A stiff plate on the back of a weak hand carries four air-driven finger units and, on an arm with a pad of its own, the thumb's. We need the layer between the rest of the plate and the skin. Measure x along the hand from the finger roots, and angles round it, positive toward the thumb. The plate's underside is a cylinder of 45.5 mm radius with open screw recesses; the hand's is about 44 mm. The plate spans −31° to 28° at its rear edge, x = −52, and −44° to 46° further forward, where the little and index fingers' seats jut out past that. Its front edge runs from about x = 5 at the little finger to 23 at the middle finger and 13 at the thumb's side. The wrist strap (x = −41.5 to −28.5, and 6 mm further back at the little finger's edge) turns down off the plate at −47° and 27°, the palm strap (x = −17.5 to −4.5) at −50° and 55°. To let them out, the plate's underside is cut back to 50.3 mm radius from the rear edge to x = −28, past −25° (−27.5° behind x = −42) and 25°, and from x = −18 to −4, past −25° and 42°. Knuckles start at x = 26. It's worn for hours, with sweat and splashes. We build 20 a year.

The layer has to spread the plate's load, hold the screw recesses off the skin and not soak up sweat. Closed-cell foam does all three. The plate curves one way only, so the pad can be cut flat, laid to the arch and glued, with no mould.

I make it 2 mm thick, which brings the inside radius to 43.5 mm, close to the hand's. One piece runs under most of the plate, from x = −51 to 22, so the bars rest on foam. Along the sides it stops about 2° short of the plate, some 1.6 mm. Where the plate is cut back past −25°, the pad has nothing to stick to and lies loose between strap and skin. Under the palm strap the plate still holds it on three sides, but behind x = −28 it has a free corner, which can fold as the hand goes in. There its edge must step in to between −25° and −27°, as on the thumb's side. Two screw recesses, the outermost at the index and little fingers, lie past the pad's edges, in the seats that jut out; the foam beside them holds their rims about 1.5 mm off a 44 mm hand.

The wrist strap turns down at 27° on the thumb's side, so behind x = −28 the pad's edge steps in to between 25° and 27° and leaves the strap its path. Ahead of that it widens again to 44°, since the palm strap leaves only at 55°. Corners are rounded to 3 mm so they don't lift.

The part in CadQuery (millimetres):

```python
"""Pad."""

import math
import cadquery as cq

PLATE_IN, PLATE_OUT = 45.5, 52
PLATE_REAR = -52
PLAN_R = 3
PLATE_FRONT = 26
PAD_T = 2  # the pad lines most of the plate's underside
PAD_PLAN = [(PLATE_REAR + 1, -29), (-43, -36), (-27, -40), (7, -42), (14, -33), (20, -21), (22, 0), (22, 19), (15, 29), (14, 44), (-13, 44), (-26, 38), (-28, 27), (PLATE_REAR + 1, 25)]


def outline(plan):
    """Cuts a plan, in mm along the hand and degrees round it, square to the arch."""
    sections = []
    for z in (PLATE_IN / 2, PLATE_OUT + 1):
        points = [(x, z * math.tan(math.radians(angle))) for x, angle in plan]
        section = cq.Sketch().polygon(points + points[:1]).vertices().fillet(PLAN_R)
        sections.append(section.moved(cq.Location(cq.Vector(0, 0, z))))
    return cq.Workplane("XY").placeSketch(*sections).loft(ruled=True)


inner = PLATE_IN - PAD_T
outer = PLATE_IN

shell = (
    cq.Workplane("YZ", origin=(PLATE_REAR - 1, 0, 0))
    .circle(outer)
    .circle(inner)
    .extrude(PLATE_FRONT - PLATE_REAR + 2)
    .intersect(outline(PAD_PLAN))
)

result = shell
```
